A robot's forearm leaves its elbow joint at a right angle. Design the corner piece, with the crossing of the two axes as datum.

The joint's output face stands 65.7 mm from the datum on the first axis, the forearm's end face 73 mm on the second. Both have sixteen teeth between Ø85 and Ø95, 22.5° apart, 1.7 high, with flanks at 30° to the face. Fifteen are 8 mm wide at the base and must bear; one is 13 wide and only sets the position. On the first face it points away from the forearm, on the second toward the joint.

Split clamps pull behind Ø95 lips with 30° flanks, down to Ø90 necks, and take up 6 mm from each face. Their covers are Ø117. Four 2.2 mm wires pass through. Worst load: 360 N m. Splashing water. 6,000 a year.

The two faces leave room for a bend of only 59.7 mm centre radius on a Ø117 body. No tube bends to half its own diameter, so the piece is cast: A356 in a metal die, with a sand core that comes out through the two 80 mm mouths. It is heat treated, and only the ends are turned and milled. Then it is painted.

The outside is Ø117, flush with the clamp covers. A quarter turn leads into a straight of 7.3 mm on the forearm's side. The wall is 4 mm, and the flanges that close in to each mouth are 6 mm. On the inside of the bend the two flanges meet.

Each end has a Ø90 neck, a Ø95 lip and V pockets for the teeth. The wide pocket is 14.6 mm, so its tooth stands clear and the other fifteen bear. The necks bear the load easily: 360,000 / 26,900 = 13 MPa. The weakest place is the flange, which carries it 9.5 mm outward from neck to wall. Round the neck the load reaches 360,000 / (π × 45²) = 57 N/mm, and 57 × 9.5 = 540 N mm/mm would bend a 4 mm flange to 6 × 540 / 4² = 200 MPa if the wall gives at its edge, or half of that if the wall holds it stiffly. The wall is no thicker than that, so it does give, and A356-T6 yields at about 180 MPa. Both flanges are therefore 6 mm: 6 × 540 / 6² = 90 MPa at most.

CAD program (FreeCAD, mm):

```python
"""Elbow bend."""

import math
import FreeCAD as App
import Part
from FreeCAD import Vector

ELBOW_OFFSET = 136.7
FLANK = math.tan(math.radians(30))  # of teeth and clamp
TEETH = 16
TOOTH_BASE, WIDE_TOOTH, POCKET_ROOT = 8, 5, 2.2
WIDE_POCKET = WIDE_TOOTH + 1.6  # the wide tooth only clocks the seam: its flanks stand 0.4 clear, and the fifteen equal teeth bear
NECK_WIDTH = 2


class MEDIUM_SEAM:
    r, width, lip, neck, bore = 58.5, 12, 47.5, 45, 40


SLIDE_RING = 0.5
NOSE = 64.5
FLANGE_Z = -NOSE - (MEDIUM_SEAM.width / 2 + SLIDE_RING)
BEND_RADIUS = ELBOW_OFFSET + FLANGE_Z - MEDIUM_SEAM.width / 2
BEND_BRANCH, BEND_WALL, BEND_FLANGE = 67, 4, 6  # a flange as thin as the wall could yield


def revolved(points):
    """An (r, x) outline revolved about the branch."""
    outline = [Vector(x, 0, -r) for r, x in points]
    face = Part.Face(Part.makePolygon(outline + outline[:1]))
    return face.revolve(Vector(0, 0, 0), Vector(1, 0, 0), 360)


def band(inner, outer, z0, z1):
    return [(inner, z0), (outer, z0), (outer, z1), (inner, z1)]


def lip(s):
    """A clamped end from its mating face, z = 0, to the edge of the seam ring."""
    root = s.width / 2 - NECK_WIDTH
    return [(s.lip, 0), (s.lip, root - (s.lip - s.neck) * FLANK), (s.neck, root), (s.neck, s.width / 2)]


def tooth_pocket(s, extra):
    """A tooth's pocket along +x, below z = 0."""
    start = s.bore - 2
    half, apex = (TOOTH_BASE + extra) / 2, TOOTH_BASE / 2 * FLANK
    floor = apex - POCKET_ROOT * (math.hypot(1, FLANK) - 1)
    bottom = [(half - floor / FLANK, floor), (floor / FLANK - half, floor)] if extra else [(0, apex)]
    outline = [Vector(start, y, -depth) for y, depth in [(-half - 1, -FLANK), (half + 1, -FLANK), *bottom]]
    vee = Part.Face(Part.makePolygon(outline + outline[:1])).extrude(Vector(s.lip + 1 - start, 0, 0))
    roots = [e for e in vee.Edges if e.BoundBox.XLength > 1 and e.CenterOfMass.z < -1]
    return vee.makeFillet(POCKET_ROOT, roots)


def tooth_ring(s):
    """The pockets that take the face teeth, below z = 0; one is wider and clocks the seam."""
    pockets = []
    for k in range(TEETH):
        pocket = tooth_pocket(s, WIDE_POCKET if k == 0 else 0)
        pockets.append(pocket.rotated(Vector(0, 0, 0), Vector(0, 0, 1), 360 * k / TEETH))
    return Part.makeCompound(pockets)


def branch_profile(s, x):
    """The end that takes the next module, beyond the skin's edge at x."""
    return [(s.bore, x), (s.bore, x + s.width / 2), *((r, x + s.width / 2 - z) for r, z in lip(s))]


def branch_place(s, x):
    """The seam's own frame on a branch: z points out of the mating face."""
    return App.Placement(Vector(x + s.width / 2, 0, 0), App.Rotation(Vector(0, 1, 0), 90))


def bend_body(r):
    """A quarter turn from -z to +x, and the straight up to the seam ring."""
    centre, axis = Vector(BEND_RADIUS, 0, -BEND_RADIUS), Vector(0, 1, 0)
    start = Part.Face(Part.Wire(Part.makeCircle(r, Vector(0, 0, -BEND_RADIUS))))
    start = start.rotated(Vector(0, 0, 0), Vector(0, 0, 1), 180)
    turn = start.revolve(centre, axis, 90)
    straight = start.rotated(centre, axis, 90).extrude(Vector(BEND_BRANCH - BEND_RADIUS, 0, 0))
    return turn.fuse(straight).removeSplitter()


BEND_ENDS = (
    (App.Placement(Vector(0, 0, 0), App.Rotation(Vector(0, 1, 0), 90)), BEND_RADIUS),
    (App.Placement(), BEND_BRANCH),
)


def bend_room():
    s = MEDIUM_SEAM
    room = bend_body(s.r - BEND_WALL)
    for turn, x in BEND_ENDS:  # leaves the two flanges, which meet on the inside of the bend
        flange = revolved(band(s.bore, 2 * s.r, x - BEND_FLANGE, x + 1))
        room = room.cut(flange.transformed(turn.toMatrix()))
    return room.removeSplitter()


s = MEDIUM_SEAM
bend = bend_body(s.r).cut(bend_room())
for turn, x in BEND_ENDS:
    end = revolved(branch_profile(s, x))
    bend = bend.fuse(end.transformed(turn.toMatrix())).removeSplitter()
    bend = bend.cut(tooth_ring(s).transformed((turn * branch_place(s, x)).toMatrix()))

result = bend.removeSplitter()
Part.show(result)
```
